Two of these join the folding handle of a server power supply to its case, and the handle turns on them. Each passes from the inside outward through a handle arm 2 mm thick, with a 3.15 mm hole countersunk to 4.7 mm at 90°, then a wave washer for a 3 mm shaft, then a 1 mm steel ear with a 2.1 mm hole. The washer needs a constant gap of 0.6 mm to give steady friction. Nothing may stand proud of the arm's inner face, where a mains plug passes. The handle is pulled with 80 N, shared by both sides or, at worst, all on one. Indoor use; 200,000 are needed a year.

The washer's squeeze must not depend on how hard the joint is closed, so a shoulder sets it. The shoulder is 3 mm in diameter and 2.6 mm long to the head's face: 2 mm for the arm and 0.6 mm for the washer. It leaves 0.15 mm of play in the arm's hole.

The 4.6 mm head is a 90° countersink and lies flush in the arm. A 2 mm tail passes through the ear and is upset outside it to 3.4 mm across and 0.45 mm high.

The pull acts 1.6 mm from the ear. With all 80 N on one side, the tail sees 80 × 1.6/0.785 = 163 MPa. Cold-headed low-carbon steel carries that and is still soft enough to stake. It is nickel plated.

CAD program (CadQuery, mm):

```python
"""Pivot rivet. Countersunk shoulder rivet. The ear's outer face is z = 0; the tail is upset over it."""

import cadquery as cq

BASE_T = 1
HANDLE_T = 2
WASHER_GAP = 0.6
PIVOT_D = 3
PIVOT_TAIL = 2
PIVOT_HEAD = 4.6
staked = True

shoulder, spread, height = -BASE_T - WASHER_GAP - HANDLE_T, 3.4, 0.45

rivet = (
    cq.Workplane("XZ")
    .polyline([
        (0, shoulder),
        (PIVOT_HEAD / 2, shoulder),
        (PIVOT_D / 2, shoulder + (PIVOT_HEAD - PIVOT_D) / 2),
        (PIVOT_D / 2, -BASE_T),
        (PIVOT_TAIL / 2, -BASE_T),
        (PIVOT_TAIL / 2, 0),
        (0, 0),
    ])
    .close()
    .revolve(360, (0, 0, 0), (0, 1, 0))
)

if staked:
    tail = cq.Workplane("XY").circle(spread / 2).extrude(height)
else:
    tail = cq.Workplane("XY").circle(PIVOT_TAIL / 2).extrude(height * (spread / PIVOT_TAIL) ** 2)

result = rivet.union(tail)
```
